- Holds up the middle of a ball-catching net, over a ball launcher.
- All sizes from a datum in the middle of the two plates that clamp its foot.
- Foot: vertical bore of 12.16 mm, open to 30 above the datum; another tube's end blocks it 22 below. An M4 screw crosses front to rear, 5 below.
- Top: the net's front edge is fixed to the tube's end, 455 above and 192 in front, and pulls roughly forwards. A pressed plug with a 9 mm shank closes the end.
- The launcher stands in front. Its rearmost edge is 16 in front of the datum, 234 above it, and a loose cord hangs behind it.
- People steady the machine here: 40 N in any level direction at the top.
- 3,000 a year, indoor use.

Forty newtons at the top act 425 mm above the plates, which makes 17 N m. Mild steel tube of 12 x 1.5 mm has a section modulus of 116 mm³, so it sees 147 MPa, or about 158 with the twist of a sideways pull, and yields at 235. The 9 mm bore suits the plug.

The tube can't go straight up, because only 10 mm would be left between it and the launcher's edge, with a cord in between. So after 70 mm it leans back by 5°, which opens the gap to about 25 mm. Then one wide bend of 86° on a 160 mm radius carries it forward over the launcher, and a straight 78 mm ends at the net's edge, still rising 9°.

Both bends lie in one plane. The 4.4 mm hole for the clamping screw is 15 mm from the foot and is drilled in a jig, so the bend always faces forward. Powder coat finishes it.

CAD program (CadQuery, mm):

```python
"""Centre tube. Its origin is the middle of its foot, 20 below the datum; +x points up and -y forward."""

import math
import cadquery as cq

TUBE_D = 12
TUBE_WALL = 1.5
CLEAR = {2.2: 2.5, 2.5: 2.8, 2.9: 3.3, 3: 3.3, 3.5: 3.9, 4: 4.4}
NET_PIVOT_X = 42
NET_SCREWS = [(-NET_PIVOT_X, 0), (NET_PIVOT_X, 0), (0, -5), (-55, -42), (55, -42)]
CENTRE_BENDS = [(70, -5, 100), (213, 86, 160), (78, 0, 0)]
CENTRE_FOOT = -20


def polar(r, angle, centre=(0, 0)):
    return centre[0] + r * math.cos(math.radians(angle)), centre[1] + r * math.sin(math.radians(angle))


def bent_path(bends):
    """The centre line of a tube that starts along +x and bends toward -y."""
    here, heading, path = (0, 0), 0, cq.Workplane("XY")
    for feed, angle, radius in bends:
        here = polar(feed, heading, here)
        path = path.lineTo(*here)
        if angle:
            side = math.copysign(90, angle)
            centre = polar(radius, heading - side, here)
            middle, here = [polar(radius, heading + side - angle * t, centre) for t in (0.5, 1)]
            path = path.threePointArc(middle, here)
            heading -= angle
    return path


def bent_tube(bends, wall=TUBE_WALL):
    return (
        cq.Workplane("YZ")
        .circle(TUBE_D / 2)
        .circle(TUBE_D / 2 - wall)
        .sweep(bent_path(bends))
    )


CENTRE_HOLE = NET_SCREWS[2][1] - CENTRE_FOOT

result = bent_tube(CENTRE_BENDS).cut(
    cq.Workplane("XZ").moveTo(CENTRE_HOLE, 0).circle(CLEAR[4] / 2).extrude(10, both=True)
)
```
